- Keeps a battery from sliding fore and aft on an equipment tray in a vehicle's nose.
- Battery: 181 mm long (fore and aft), 167 mm wide, 77 mm high, 2.9 kg, with square lower edges.
- Tray: flat aluminium sheet under the battery.
- A separate clamp passes over the battery from side to side. Its legs stand 85 mm left and right of the battery's middle and hold it down and sideways. Keep clear of them.
- Load: 3 g lengthwise, about 85 N.
- Sheltered from rain, but subject to vibration.
- Two batteries a vehicle; 80 a year.

Only one direction is left to hold, so a shallow channel under the battery is enough: a floor with a lip at each end. It is 1.5 mm 5052 sheet, cut by laser and bent twice, and bonded to the tray over its whole floor, so the tray needs no holes for it.

The lips lean in by 7°, so that their tops stop the battery before its square lower edges reach the bends. The tops are 182.5 mm apart inside, which leaves 0.75 mm at each end of the battery, and the floor is flat for 1.4 mm beyond each end. Upright lips, 184.5 mm apart, leave 1.75 mm, just more than the 1.5 mm bend radius: an edge then meets the bend once the battery slides 0.25 mm, and rides up, by as much as 1.5 mm before the battery's end meets the lip, and only the clamp resists that. The lips' top edges are deburred, since they bear on the battery's case.

The lips stand 20 mm high. All 85 N press on a lip's top edge, so it sees 1.7 N·m over its 100 mm width, or 45 MPa, well below yield. The 100 mm width also keeps the shoe 35 mm clear of the clamp's legs on both sides.

CAD program (CadQuery, mm):

```python
"""Battery shoe."""

import math

import cadquery as cq

BATTERY = (181, 167, 77)
CLAMP_SHEET = 1.5
SHOE_W = 100

# The lips lean in, so that their tops stop the battery before its lower edges climb the bends
TOP = (BATTERY[0] / 2 + 1.5, 20)
BEND = (BATTERY[0] / 2 + 4, CLAMP_SHEET / 2)
LEAN = math.atan2(BEND[0] - TOP[0], TOP[1] - BEND[1])

# Half the sheet's thickness, across the lip and along the floor to the sharp corners
dx = CLAMP_SHEET / 2 * math.cos(LEAN)
dz = CLAMP_SHEET / 2 * math.sin(LEAN)
corner = CLAMP_SHEET / 2 / math.tan((math.pi / 2 - LEAN) / 2)

right = [
    (BEND[0] + corner, 0),
    (TOP[0] + dx, TOP[1] + dz),
    (TOP[0] - dx, TOP[1] - dz),
    (BEND[0] - corner, CLAMP_SHEET),
]
left = [(-x, z) for x, z in reversed(right)]

# Sheet bent to an inside radius of its thickness
result = (
    cq.Workplane("XZ")
    .polyline(right + left)
    .close()
    .extrude(SHOE_W / 2, both=True)
    .edges("|Y")
    .edges(">>Z[1]")
    .fillet(CLAMP_SHEET)
    .edges("|Y")
    .edges("<Z")
    .fillet(2 * CLAMP_SHEET)
)
```
